This sheet wall encloses a lifting ram at a frame's corner; twenty a year. Zero is the centre of the frame's rounded corner (radius 237), on the deck. X points out along the track, y toward the neighbouring power house.

- The ram, 273 mm across at (−20, 20), carries valves up to z 670. Fitters need a door to them, at least 350 × 800.
- The power house starts at y 327; its end face is at x 429, and the tower should meet it there.
- The frame's end skin stands 70 mm above the deck at x 240, from y 17 on.
- The load bay begins at x −237. On that side go a 230 × 390 louvre panel, which laps behind a 200 × 330 window centred at y 160, z 715, and a light curtain with M5 screws at y 305, z 340 and 890, and its cable at z 420.

Floor, back and roof are others' parts. The roof's top is at z 1,100.

The wall carries only itself and its fittings, so 3 mm S235 will do. One sheet makes it: a straight inner wall along the bay, a nose that follows the frame's 237 mm radius, and a flat outer wall. That wall splays by 27 degrees, which brings it to x 432 at the back, within 3 mm of the power house's end face. The inner wall's back edge at y 325 leaves 2 mm to the house. The outer wall's end is square to its sheet, so its inside edge reaches y 326.4 and leaves only 0.6 mm, too little for a rolled sheet. That wall must be made 1.5 mm shorter before the sheet is cut, which leaves 2 mm there too.

All openings are cut by laser in the flat, and the nose is then rolled through 153 degrees. The door opening is 400 × 875 mm, in the flat outer wall, so the door can be flat too. The louvre window, two screw holes and a 14 mm cable hole are in the inner wall.

The splayed wall overhangs the frame's edge, outside the end skin. From 60 mm past the nose it is cut away up to z 72, so that it ends 2 mm above the skin's top and doesn't hang down in front of it. The rest starts 5 mm above the deck, which leaves an even seam.

The model, in CadQuery:

```python
"""Tower shell."""

import math
import cadquery as cq

SKIN_T = 3
CORNER_R = 237
DECK_Z = 1360
SPLAY, TOWER_BACK, TOWER_H, SEAM = 27, 325, 1100, 5
SPLAY_L = (TOWER_BACK + CORNER_R * math.sin(math.radians(SPLAY))) / math.cos(math.radians(SPLAY))
POST_H = 72
SKIRT_RUN = 60
DOOR_FROM = 45
DOOR_TO = 445
DOOR_LOW = 125
DOOR_TOP = 1000
VENT_Z = 2075
VENT_H = 330
VENT_WIDTHS = (200, 300, 440)
INNER_VENT_Y = 160
CURTAIN_Y = 305
CURTAIN_Z = 1450
CURTAIN_SCREWS = (250, 800)
CURTAIN_LEAD = 330
CLEAR = {3: 3.4, 4: 4.5, 5: 5.5, 6: 6.6, 8: 9, 10: 11, 12: 13.5, 16: 17.5, 20: 22, 24: 26, 30: 33}  # ISO 273 medium


def window(plane, size, r, depth):
    outline = cq.Sketch().rect(*size).vertices().fillet(r)
    return cq.Workplane(plane).placeSketch(outline).extrude(depth, both=True)


def splay(run, z=0, inset=0):
    """A place on the tower's flat outer wall, run from where the nose ends; its z points out."""
    s, c = math.sin(math.radians(SPLAY)), math.cos(math.radians(SPLAY))
    r = CORNER_R - inset
    return cq.Plane(origin=(r * c + run * s, -r * s + run * c, z), xDir=(s, c, 0), normal=(c, -s, 0))


def wall_point(run, inset=0):
    return splay(run, inset=inset).origin.toTuple()[:2]


def nose_point(inset=0):
    """The middle of the nose's arc."""
    a = math.radians(270 - SPLAY / 2)
    return ((CORNER_R - inset) * math.cos(a), (CORNER_R - inset) * math.sin(a))


shell = (
    cq.Workplane("XY", origin=(0, 0, SEAM))
    .moveTo(-CORNER_R, TOWER_BACK)
    .lineTo(-CORNER_R, 0)
    .threePointArc(nose_point(), wall_point(0))
    .lineTo(*wall_point(SPLAY_L))
    .lineTo(*wall_point(SPLAY_L, SKIN_T))
    .lineTo(*wall_point(0, SKIN_T))
    .threePointArc(nose_point(SKIN_T), (-CORNER_R + SKIN_T, 0))
    .lineTo(-CORNER_R + SKIN_T, TOWER_BACK)
    .close()
    .extrude(TOWER_H - SEAM)
)

skirt = cq.Workplane(splay(SKIRT_RUN)).box(SPLAY_L, POST_H, 20, centered=(False, False, True))
door = window(
    splay((DOOR_FROM + DOOR_TO) / 2, (DOOR_LOW + DOOR_TOP) / 2),
    (DOOR_TO - DOOR_FROM, DOOR_TOP - DOOR_LOW), 12, 10,
)
vent = window(
    cq.Plane(origin=(-CORNER_R, INNER_VENT_Y, VENT_Z - DECK_Z), xDir=(0, -1, 0), normal=(-1, 0, 0)),
    (VENT_WIDTHS[0], VENT_H), 4, 10,
)
shell = shell.cut(skirt).cut(door).cut(vent)

curtain = cq.Plane(origin=(-CORNER_R, CURTAIN_Y, CURTAIN_Z - DECK_Z), xDir=(0, -1, 0), normal=(-1, 0, 0))
screws = cq.Workplane(curtain).pushPoints([(0, z) for z in CURTAIN_SCREWS]).circle(CLEAR[5] / 2).extrude(-10)
lead = cq.Workplane(curtain).center(0, CURTAIN_LEAD).circle(14 / 2).extrude(-10)

result = shell.cut(screws).cut(lead)
```
